- Carries 3 kg of tooling, turns with three guide pins and is lifted 30 mm at up to 500 mm/s. Low mass counts.
- Depths are below the tool's seating face, lift down; angles from the first pin.
- Pins: 12 mm, tips 33.5 above the face, on a 37.5 circle at 0°, 120°, 240°, each with two ball bushes 19 outside and 28 long. Jam load 500 N per pin.
- Lifting bearing: 60 x 78 x 10, depth 5 to 15, pushing up or down with 94 N; 1.5 mm snap ring for 60 mm shafts below it.
- Tooling: M14 in the centre; M3 on the 37.5 circle at 60°, 180°, 300°; key 18 wide and 4 high along the 60° line, with a 2.5 mm hole 5 deep in its top, 29 from the centre at 253°.
- Air tube: 10 mm, tip at depth 19.5; O-ring 10 x 2.
- Hub's top: depth 61.5.
- 120 a year.

Two bushes in line need 56 mm, so the disc becomes a long body, 58.5 mm below the tool face and 3 mm clear of the hub. It is turned from 6061-T6 for low mass, then milled.

A 64 mm rim, 5 mm thick, rests on the bearing's inner ring and takes the upward push. The snap ring takes the downward one. Each pair of bushes stands on a shoulder at the bottom of its bore.

The bearing's 60 mm bore makes the walls thin: 1.7 mm outside the bushes, and 1.0 mm at the snap ring's groove. That groove is the weak spot. Three flutes remove metal between the bushes and also leave 1.7 mm.

The M14 thread ends 18 mm below the tool face, so a full-length screw stays 1.5 mm above the air tube. The O-ring's groove is 13.4 mm across, which squeezes the 2 mm cord by 0.3 mm. It lies near the bottom, where the ring stays on the tube for the whole stroke.

The model, in CadQuery:

```python
"""Lift disc, drawn with the lift down: z points up, the tool's seating face is at z = 150.5, and the first pin is on +x."""

import math
import cadquery as cq

PITCH = {3: 0.5, 4: 0.7, 5: 0.8, 6: 1, 14: 2}  # metric coarse threads
BEARINGS = {"688": (8, 16, 5), "698": (8, 19, 6), "608": (8, 22, 7), "3000": (10, 26, 12), "6903": (17, 30, 7), "6804": (20, 32, 7), "61812": (60, 78, 10)}
LEAD = 0.5  # lead-in of seats and shaft ends
MOUTH = 0.3  # chamfer of small holes
SNUG = 0.01  # press fit of the lift bearing and the ball bushes
PIN_R = 18.75
DISC_Z, BODY_D, RIM_D, RIM_T, RIB_W, RIB_H, RIB_GAP, RIB_TURN = 92, 59.8, 64, 5, 18, 4, 10, 60
FLUTE_R, FLUTE_AT, FLUTE_TOP = 23.5, 40, 128
BUSH_D, BUSH_L = 19, 28  # compact ball bush 12 x 19 x 28
BUSH_Z, BUSH_LIP_D = 94, 14  # two bushes stand on a shoulder in each bore
TUBE_WAY_D = 10.5
TUBE_GROOVE = (13.4, 2.6)
TUBE_RING_Z = 95.5
DISC_THREAD, DISC_THREAD_L, DISC_TAP, RIB_HOLE, RIB_HOLE_AT = 14, 22, (3, 7), (2.5, 5), (-28.3, -6.5)
DISC_RING = (58.5, 63.1, 1.5, 1.6)  # shaft snap ring SW 60: groove, outside, thickness, groove's width
YOKE_Z = 137.5
YOKE_T = 8
PLATE_Z = YOKE_Z + YOKE_T
RING_Z = PLATE_Z - BEARINGS["61812"][2]
DISC_TOP = PLATE_Z + RIM_T


def polar(radius, angle):
    return radius * math.cos(math.radians(angle)), radius * math.sin(math.radians(angle))


def thirds(radius, angle=0):
    return [polar(radius, angle + 120 * k) for k in range(3)]


def turned(*points):
    """A round piece, from (diameter, z) points."""
    return cq.Workplane("XZ").polyline([(d / 2, z) for d, z in points]).close().revolve(360, (0, 0), (0, 1))


def drill_depth(size, depth):
    return depth + 1.7 * PITCH[size]


def tapped(places, points, size, depth):
    """Blind tapped holes at the points."""
    return (
        places.pushPoints(points).cskHole(size, size + 2 * MOUTH, 90, depth)
        .pushPoints(points).hole(size - PITCH[size], drill_depth(size, depth))
    )


def seat(places, diameter, depth, lead=LEAD):
    """A bore with a lead-in, down from the current places."""
    return places.cskHole(diameter, diameter + 2 * lead, 90, depth)


def groove(floor, mouth, start, width):
    """The ring of a square groove, up from start."""
    return turned((floor, start), (mouth, start), (mouth, start + width), (floor, start + width))


SEAT_D = BEARINGS["61812"][0]
DISC_PROFILE = [(BODY_D - 2 * MOUTH, DISC_Z), (BODY_D, DISC_Z + MOUTH), (BODY_D, FLUTE_TOP + 2), (SEAT_D + SNUG, FLUTE_TOP + 2.5), (SEAT_D + SNUG, PLATE_Z), (RIM_D, PLATE_Z), (RIM_D, DISC_TOP + RIB_H)]
DISC_BORE = DISC_THREAD - PITCH[DISC_THREAD]

top = DISC_TOP + RIB_H
rib_plane = cq.Workplane(cq.Plane((0, 0, DISC_TOP), (*polar(1, RIB_TURN), 0), (0, 0, 1)))
top_plane = cq.Workplane("XY", origin=(0, 0, top))
seating_plane = cq.Workplane("XY", origin=(0, 0, DISC_TOP))
under_plane = cq.Workplane(cq.Plane((0, 0, DISC_Z), (1, 0, 0), (0, 0, -1)))

disc = (
    turned((TUBE_WAY_D + 2 * LEAD, DISC_Z), *DISC_PROFILE, (TUBE_WAY_D, top), (TUBE_WAY_D, DISC_Z + LEAD))
    .cut(groove(TUBE_GROOVE[0], 0, TUBE_RING_Z - TUBE_GROOVE[1] / 2, TUBE_GROOVE[1]))
    .cut(groove(DISC_RING[0], RIM_D, RING_Z - DISC_RING[3], DISC_RING[3]))
)

# the rib keys the tooling
disc = (
    disc.copyWorkplane(rib_plane)
    .pushPoints([(0, (RIB_W + RIM_D) / 2), (0, -(RIB_W + RIM_D) / 2)])
    .rect(RIM_D, RIM_D)
    .cutBlind(RIB_H)
    .moveTo(-PIN_R, 0)  # blunts the feather edges beside the bush
    .rect(RIB_GAP, RIM_D)
    .cutBlind(RIB_H)
    .pushPoints([(*RIB_HOLE_AT, RIB_H)])
    .hole(*RIB_HOLE)
)
disc = tapped(disc, [(x, y, RIB_H * (k == 0)) for k, (x, y) in enumerate(thirds(PIN_R))], *DISC_TAP)

disc = seat(disc.copyWorkplane(top_plane).pushPoints([(0, 0)]), DISC_THREAD, DISC_THREAD_L)
disc = disc.pushPoints([(0, 0)]).hole(DISC_BORE, drill_depth(DISC_THREAD, DISC_THREAD_L))

disc = (
    disc.copyWorkplane(seating_plane)
    .pushPoints(thirds(PIN_R))
    .circle((BUSH_D - SNUG) / 2 + MOUTH)
    .cutBlind(RIB_H)
)
disc = seat(disc.pushPoints(thirds(PIN_R)), BUSH_D - SNUG, DISC_TOP - BUSH_Z, MOUTH)
disc = seat(disc.copyWorkplane(under_plane).pushPoints(thirds(PIN_R)), BUSH_LIP_D, BUSH_L)

flutes = cq.Workplane("XY").pushPoints(thirds(FLUTE_AT, RIB_TURN)).circle(FLUTE_R).extrude(FLUTE_TOP)
result = disc.cut(flutes)
```
